The platform's frame is a flat steel box, closed round its outside by three equal walls. Design one wall; we need 30 a year.

From the platform's centre, the corner face lies at 1,630 mm and is 646 mm wide between its sharp corners. From each of these the outline runs straight to a point at 1,240 mm radius, 60 degrees to either side of the corner's middle, where the next wall begins. The top and bottom skins are 195.3 mm apart and follow this outline, with the two corners rounded to 16.35 mm. The walls are welded to both skins and, where two of them meet, to an upright rib behind the joint.

Two legs meet under the corner and load it with up to 99 kN vertically, up or down.

The wall works as the web of a box. If the two flanks beside a corner carried all 99 kN, each would see 49.5 kN over 195.3 x 6.35 mm, or 40 MPa in shear. S355 plate of 6.35 mm is ample for that, and thick enough to weld without burning through.

One strip, about 3.15 m long when flat, goes round the whole corner with two bends of 53 degrees. That leaves no joint in the wall at the loaded corners; the joints lie out at the shallow creases. The inside bend radius is 10 mm, which brings the outside to the skins' 16.35 mm.

The strip's ends are cut square and stop 1 mm short of the crease. Neighbouring walls meet there at 13 degrees, so full-length square ends would foul each other by 0.7 mm each on the inside. The weld to the rib fills the gap.

The part in FreeCAD (millimetres):

```python
"""Outer wall."""

import math
import FreeCAD as App
import Part
from FreeCAD import Vector

SKIN = 6.35


def polar(r, angle):
    return (r * math.cos(math.radians(angle)), r * math.sin(math.radians(angle)))


FRAME_R = 1630
FRAME_HALF = 323
CREASE_R = 1240
FRAME_H = 208
WALL_BEND = 10
WALL_GAP = 1
WEB_H = FRAME_H - 2 * SKIN


def frame_edge(inset=0, short=0):
    """From crease to crease round one corner: the frame's outline, moved in by inset and cut short at both ends."""
    corner, crease = Vector(FRAME_R, FRAME_HALF, 0), Vector(*polar(CREASE_R, 60), 0)
    along = (crease - corner).normalize()
    inward = Vector(-along.y, along.x, 0)
    bend = corner + Vector(-inset, -inset * math.tan(math.atan2(-along.x, along.y) / 2), 0)
    end = crease + inward * inset - along * short
    return [Vector(end.x, -end.y, 0), Vector(bend.x, -bend.y, 0), Vector(bend.x, bend.y, 0), Vector(end.x, end.y, 0)]


def upright_edges(shape, x):
    """The wall's upright edges at x."""
    return [
        e for e in shape.Edges
        if abs(e.CenterOfMass.x - x) < 0.1 and abs(e.CenterOfMass.z - WEB_H / 2) < 0.1 and abs(e.Length - WEB_H) < 0.1
    ]


strip = frame_edge(0, WALL_GAP) + frame_edge(SKIN, WALL_GAP)[::-1]
wall = Part.Face(Part.makePolygon(strip + [strip[0]])).extrude(Vector(0, 0, WEB_H))
wall = wall.makeFillet(WALL_BEND, upright_edges(wall, FRAME_R - SKIN))
wall = wall.makeFillet(WALL_BEND + SKIN, upright_edges(wall, FRAME_R))

result = wall
Part.show(result)
```
